- Two flanged bearings enter one wall from opposite sides, and are too wide for it. This part packs out each flange so that the bearings cannot meet.
- Wall: 4.5 mm thick between two round recesses, each 14.5 mm across, with an 11.99 mm hole.
- Bearing: body 12 mm across and 2.7 long behind its flange; flange 13.6 across.
- Needed: at least 0.2 mm between the two bearings, with as much of each body as possible left in the hole.
- Stands still. Axial load about 100 N at worst, toward the wall.
- Slipped over the bearing before it is drawn in.
- Indoors, dry. 6,000 a year, two per unit.

Two bodies take 5.4 mm and the wall gives 4.5, so the pair of shims must add at least 1.1 mm. At 0.6 mm each they add 1.2, which leaves 0.3 mm between the bearings and keeps 2.1 mm of each body in its seat.

The ring has to fit between the bearing body and the recess. A 12.2 mm bore slips over the body with 0.1 mm a side. The 13.8 mm outside backs the flange to its full width and clears the recess by 0.35 mm a side. That leaves a rim of 0.8 mm. Flange and ring overlap on about 28 mm², so 100 N is 3.6 MPa.

I cut it by laser from 0.6 mm stainless 304 sheet. The sheet sets the thickness, no die is needed for so narrow a rim, and tumbling removes the burr so that the flange seats flat.

The model, in CadQuery:

```python
"""Flange shim."""

import cadquery as cq

FLANGE_SHIM_D, FLANGE_SHIM_BORE, FLANGE_SHIM_T = 13.8, 12.2, 0.6
outside = FLANGE_SHIM_D
inside = FLANGE_SHIM_BORE
width = FLANGE_SHIM_T

ring = (
    cq.Workplane("XY")
    .circle(outside / 2)
    .circle(inside / 2)
    .extrude(width)
)

result = ring
```
